In a hand-cranked tester for paint hardness, a small table shifts sideways to bring fresh coating under the pencil. Two parallel rods carry it. Design the rod.
- Ends: a blind seat in each of two upright plates, 8 mm across and 5.2 mm deep. The plates' inner faces are 69 mm apart and must stay so when they are screwed down.
- Running on each rod: two bought linear ball bushes for 8 mm shafts. Stroke 31 mm, by hand.
- Load: 20 N at mid-span, all on one rod. This is 9.8 N from the pencil and about 7.5 N of table and panel, both downward, with 9.8 N of drag at right angles.
- Sag no more than 0.01 mm.
- Ten years on a lab bench, wiped with alcohol.
- 600 a year, two per tester.

The balls of a linear bush touch the rod at points, and would dent soft bar until the table ran rough. So I use bought hardened shafting with a chromed surface, already ground to size, and only cut it and chamfer the ends. It needs no thread or cross hole, which would be hard to make in hardened steel: the two blind seats trap it.

The seat floors are 69 + 2 x 5.2 = 79.4 mm apart. At 79 mm long, the rod leaves 0.4 mm free, so it can't hold the plates apart when they are screwed down.

The 8 mm diameter comes from the bushes and is stiff enough. With 20 N in the middle of 69 mm, the sag is 20 x 69³/(48 x 210,000 x 201) = 0.003 mm. A 0.5 mm chamfer at each end leads the rod into bushes and seats.

The part in CadQuery (millimetres):

```python
"""Cross rod."""

import cadquery as cq

CROSS_ROD_D = 8
CROSS_ROD_L = 79


def rod(d, length, bevel):
    """A round with both outer edges chamfered, standing on z = 0."""
    return cq.Workplane("XY").circle(d / 2).extrude(length).faces("<Z or >Z").edges().chamfer(bevel)


guide = rod(CROSS_ROD_D, CROSS_ROD_L, 0.5)  # rod LM8, g6

result = guide
```
